- Wall between the wet rice side and the gears of a rice-ball machine. Datum: x from the middle, y rearward from the turntable's axis, z from the counter.
- Six 10 mm shafts pass at (x, z) = (±49, 248), (±30, 192), (±21, 149), each with a 10 x 18 x 5 lip seal. A removable roller case, within x ±93, seats at y 133.5 and centres on these axes.
- 10 mm press pins sweep z 168 to 230 at x 122; 5 mm comb pins sweep x ±20 to ±52 at z 125.
- Gear plate's face: y 177, with 6 mm dowels at (±55, 215), 14 proud. M5 hand screws with 25 mm arms reach it at (±67, 187) and clamp the roller case, whose back is notched 17 mm wide round them.
- Side flanges: y 125, M4 nuts at (±141, 124) and (±141, 257).
- 8 x 3 magnets hold the front cover at (±146, 140) and (±146, 274); one place takes a switch instead.
- A sensor looks out at (-107, 148).
- Above, a control cover's two tabs lie on z 298, with M4 screws at (x, y) = (±122, 135). Below, an apron ends at z 73; its side tabs, x ±151 to ±154, rise to z 112 in front of the flanges.
- The top edge, z 298, carries 54 N at x ±76.
- Steam, vinegar; 1,200 yearly.

So many seats and openings in one wall suit a moulding: ABS, 2.5 mm thick, open at the back and below. Two pillars come forward to y 113 to meet the flanges and the cover. Between them the wall steps back to y 143 and leaves room for the roller case.

The seals must run true to their shafts, so the gear plate's dowels place the wall. One enters a hole, the other a slot; both taper to 6.1 mm at the dowel's tip. The flange screws get holes of about 5.5 mm or more, so that they can't pull the wall off centre.

Each seal sits in an 18 mm bore from behind. In front each housing ends in a 13.7 mm nose, and the two middle ones centre the roller case.

Posts at the hand screws reach back to the gear plate, but alone they wouldn't keep the wall straight. A finger's 10 N on a 25 mm arm gives 0.25 N m, and so a pull of 0.25 / (0.2 x 0.005) = 250 N. The case would pass this on at the seal housings, and even the nearest stand 37 mm from a post: there the 2.5 mm wall would give by about half a millimetre at the least. So a collar stands in front round each hand screw, 18 mm inside and 23 mm outside, from the wall out to y 133.5. The case's back bears on it round the notch, only 3.5 mm outside the post, and the pull goes down the post instead of across the wall. With half the collar bearing, the wall between is a strip 17 mm wide and 3.5 mm long, of 22 mm4; at 2,200 N/mm2 for ABS it gives by 250 x 3.5^3 / (3 x 2,200 x 22) = 0.07 mm. The press pins get a 12 mm wide slot, the comb pins 6.5 mm.

The model, in FreeCAD:

```python
"""Bulkhead."""

import math
import FreeCAD as App
import Part
from FreeCAD import Vector

HALF = 155
SEAM_Y = 125
WALL, DRAFT, LEAST_DRAFT = 2.5, 1, 0.6
APRON_Z = 73
APRON_TAB_Z = 112
CONTROL_Z = 298
PILLAR_X, PILLAR_Y, RECESS_Y = 96, 113, 143
BULKHEAD_SCREWS = [(s * 141, z) for s in (-1, 1) for z in (124, 257)]
CATCHES = [(s * 148, z) for s in (-1, 1) for z in (140, 274)]
WINDOW = (-107, 148)
TAB_SCREWS = [(-122, 135), (122, 135)]
ROLLERS = {"upper": (49, 248, 66, 16), "middle": (30, 192, 36, 12), "lower": (21, 149, 22, 8)}  # x, z, diameter, ribs
CASE_BACK_Y = 133.5
LATCH_X = 67
LATCH_Z = 187
COMB_Z = 125
SHUTTER_X = 30
SHUTTER_THROW = 10
COMB_PINS = (0, 12)
PRESS_X = 122
PRESS_Z = 199
PRESS_THROW = 13
BLOCK_PINS = 18
PLATE_T = 10
GAP = 30
MOTOR_PLATE_Y = 217
BULKHEAD_DOWELS, BULKHEAD_DOWEL = [(-55, 215), (55, 215)], (6, 24)


def lean(depth, angle):
    return depth * math.tan(math.radians(angle))


ROLLER_AXES = {f"{name} {hand} roller": (s * x, z) for name, (x, z, _, _) in ROLLERS.items() for hand, s in (("left", -1), ("right", 1))}
SHAFT_PLATE_Y = MOTOR_PLATE_Y - GAP
GUIDE_Y = SHAFT_PLATE_Y - PLATE_T


def level(z):
    return App.Placement(Vector(0, 0, z), App.Rotation())


def facing(y):
    """Upright at y, looking at the operator: sketches run in x and z."""
    return App.Placement(Vector(0, y, 0), App.Rotation(Vector(1, 0, 0), 90))


def along(plane, depth):
    """The plane's normal, depth long."""
    return plane.Rotation.multVec(Vector(0, 0, depth))


def outline(points, plane, inset=0):
    """A wire through corners (u, v) or (u, v, radius), with its edges moved in by inset."""
    if sum(a[0] * b[1] - b[0] * a[1] for a, b in zip(points, [*points[1:], points[0]])) < 0:
        points = points[::-1]
    corners, edges = [], []
    for before, here, after in zip([points[-1], *points], points, [*points[1:], points[0]]):
        p = Vector(*here[:2])
        a, b = (p - Vector(*before[:2])).normalize(), (Vector(*after[:2]) - p).normalize()
        turn = math.atan2(a.cross(b).z, a.dot(b))
        left = Vector(-a.y - b.y, a.x + b.x, 0).normalize()
        p = p + left * (inset / math.cos(turn / 2))
        r = max(here[2] - math.copysign(1, turn) * inset, 0.3) if len(here) > 2 and here[2] else 0
        run = r * abs(math.tan(turn / 2))
        arc = (p - a * run, p + left * math.copysign(r / math.cos(turn / 2) - r, turn), p + b * run)
        corners.append((*[plane.multVec(q) for q in arc], r))
    for (start, middle, end, r), following in zip(corners, [*corners[1:], corners[0]]):
        if r:
            edges.append(Part.Arc(start, middle, end).toShape())
        if (following[0] - end).Length > 1e-6:
            edges.append(Part.LineSegment(end, following[0]).toShape())
    return Part.Wire(edges)


def box(u0, u1, v0, v1, r=0):
    return [(u0, v0, r), (u1, v0, r), (u1, v1, r), (u0, v1, r)]


def pad(at, w, h, r=0):
    return box(at[0] - w / 2, at[0] + w / 2, at[1] - h / 2, at[1] + h / 2, r)


def mirrored(points):
    return [(-p[0], *p[1:]) for p in points[::-1]]


def both_sides(points):
    return [*points, *mirrored(points)]


def handed(points, s):
    return points if s > 0 else mirrored(points)


def extruded(points, plane, depth, inset=0):
    return Part.Face(outline(points, plane, inset)).extrude(along(plane, depth))


def tapered(points, plane, depth, draft=DRAFT, inset=0):
    """A loft that narrows by its draft as it leaves the plane."""
    far = plane * App.Placement(Vector(0, 0, depth), App.Rotation())
    return Part.makeLoft([outline(points, plane, inset), outline(points, far, inset + lean(abs(depth), draft))], True, True)


def cylinders(plane, places, d, depth):
    return [Part.makeCylinder(d / 2, abs(depth), plane.multVec(Vector(*at)), along(plane, math.copysign(1, depth))) for at in places]


def posts(plane, places, d, depth, draft=DRAFT):
    """Round bosses or cored holes that narrow by their draft as they leave the plane."""
    return [Part.makeCone(d / 2, d / 2 - lean(abs(depth), draft), abs(depth), plane.multVec(Vector(*at)), along(plane, math.copysign(1, depth))) for at in places]


def slot(plane, at, separation, d, depth, angle=0):
    """A slot with its end centres separation apart."""
    h, r = separation / 2, d / 2
    place = plane * App.Placement(Vector(*at), App.Rotation(Vector(0, 0, 1), angle))
    a, b, c, d, e, f = [place.multVec(Vector(u, v, 0)) for u, v in ((-h, -r), (h, -r), (h + r, 0), (h, r), (-h, r), (-h - r, 0))]
    edges = [Part.LineSegment(a, b), Part.Arc(b, c, d), Part.LineSegment(d, e), Part.Arc(e, f, a)]
    return Part.Face(Part.Wire([edge.toShape() for edge in edges])).extrude(along(plane, depth))


def bulkhead_body(wall=0):
    """The two pillars and the recessed wall between them."""
    back = RECESS_Y + WALL + 5 * bool(wall)
    plan = both_sides([(PILLAR_X - 0.6, RECESS_Y, 5), (PILLAR_X, PILLAR_Y, 7), (HALF - 0.15, PILLAR_Y, 1), (HALF + lean(back - SEAM_Y, LEAST_DRAFT), back + wall)])
    body = extruded(plan, level(APRON_Z - 9), 250, wall)
    return body.common(tapered(box(-200, 200, APRON_Z + 0.1 - 30 * bool(wall), CONTROL_Z + lean(back - RECESS_Y, LEAST_DRAFT) - wall), facing(back), 45, LEAST_DRAFT))


LATCHES, NOSE_OUTSIDE = [(-LATCH_X, LATCH_Z), (LATCH_X, LATCH_Z)], 13.7
SENSOR_SCREWS = [(WINDOW[0], WINDOW[1] + s * 19) for s in (-1, 1)]
PADS, PAD_MAGNETS = ([(x - math.copysign(inward, x), z) for x, z in CATCHES] for inward in (3.2, 2.2))


def bulkhead_notch(s):
    """For the apron's tab."""
    return tapered(handed(box(HALF - 4.3, HALF + 5, APRON_Z - 5, APRON_TAB_Z + 0.3), s), facing(SEAM_Y), 13, -LEAST_DRAFT)


def bulkhead_moulding():
    axes, back = list(ROLLER_AXES.values()), RECESS_Y + WALL
    p = bulkhead_body().cut(bulkhead_body(WALL))
    for s in (-1, 1):
        p = p.cut(extruded(handed(box(HALF - 3.5, HALF + 5, SEAM_Y - 0.2, back + 1), s), level(APRON_Z - 1), 240))  # the side panels follow on
        p = p.cut(bulkhead_notch(s))
        p = p.fuse(extruded(pad((s * TAB_SCREWS[1][0], RECESS_Y - 7.5), 16, 15), level(CONTROL_Z - 1), 1))  # seat for the control cover's tab
    p = p.fuse(posts(facing(RECESS_Y + 1), axes, 23.4, RECESS_Y + 1 - CASE_BACK_Y))  # seal housings, whose noses locate the roller plate
    p = p.fuse(cylinders(facing(CASE_BACK_Y), axes, NOSE_OUTSIDE, 2.2))
    p = p.cut(posts(facing(back), axes, 18, back - CASE_BACK_Y - WALL, LEAST_DRAFT))
    p = p.cut(cylinders(facing(back), axes, 10.6, 20))
    p = p.fuse(posts(facing(back - 1), LATCHES, 11, back - 1 - GUIDE_Y, LEAST_DRAFT))  # these bear on the shaft plate
    p = p.fuse(posts(facing(RECESS_Y + 1), LATCHES, 23.4, RECESS_Y + 1 - CASE_BACK_Y))  # collars under the roller case's back lead the hand screws' pull into the posts
    p = p.cut(posts(facing(CASE_BACK_Y), LATCHES, 18, CASE_BACK_Y - RECESS_Y, LEAST_DRAFT))
    p = p.cut(posts(facing(RECESS_Y), LATCHES, 6.2, RECESS_Y - GUIDE_Y, LEAST_DRAFT))
    p = p.fuse(posts(facing(back - 1), BULKHEAD_DOWELS, 11.6, back - 0.5 - GUIDE_Y, LEAST_DRAFT))  # a hole and a slot on the gearbox's dowels centre the seals on their shafts
    for at, length in zip(BULKHEAD_DOWELS, (0.35, 1.3)):
        p = p.cut(tapered(pad(at, BULKHEAD_DOWEL[0] + length, BULKHEAD_DOWEL[0] + 0.35, 3.1), facing(GUIDE_Y), GUIDE_Y - back, 0.5))
    p = p.fuse(posts(facing(PILLAR_Y + 1), BULKHEAD_SCREWS, 10.6, PILLAR_Y + 1 - SEAM_Y))
    p = p.cut(cylinders(facing(PILLAR_Y), BULKHEAD_SCREWS, 13, -0.8))
    p = p.cut(posts(facing(PILLAR_Y), BULKHEAD_SCREWS, 5.9, PILLAR_Y - SEAM_Y))  # wide, so that the dowels alone place it
    p = p.fuse([extruded(pad(at, 14.4, 14.4, 1.5), facing(PILLAR_Y), 3) for at in PADS])  # the cover's magnets land on these
    p = p.cut(cylinders(facing(PILLAR_Y), PAD_MAGNETS, 8.1, 3))
    p = p.cut(posts(facing(PILLAR_Y), PAD_MAGNETS[:1], 8.1, -WALL, -LEAST_DRAFT))  # for the cover switch
    p = p.fuse(cylinders(facing(PILLAR_Y), [(s * 126, 283) for s in (-1, 1)], 11, 1.2))
    p = p.fuse(posts(facing(PILLAR_Y + 1), SENSOR_SCREWS, 6.4, -8))
    p = p.cut(cylinders(facing(PILLAR_Y + 9), SENSOR_SCREWS, 2.2, 7))
    p = p.cut(extruded(pad(WINDOW, 7, 16, 1), facing(PILLAR_Y), -WALL))
    p = p.cut(slot(facing(PILLAR_Y), (PRESS_X, PRESS_Z), 2 * (BLOCK_PINS + PRESS_THROW), 12, -WALL, 90))
    for s in (-1, 1):  # for the combs' pins
        p = p.cut(slot(facing(RECESS_Y), (s * (SHUTTER_X + COMB_PINS[1] / 2), COMB_Z), 2 * SHUTTER_THROW + COMB_PINS[1], 6.5, -WALL))
    return p


result = bulkhead_moulding().cut(cylinders(level(CONTROL_Z + 1), TAB_SCREWS, 4.5, -6)).removeSplitter()
Part.show(result)
```
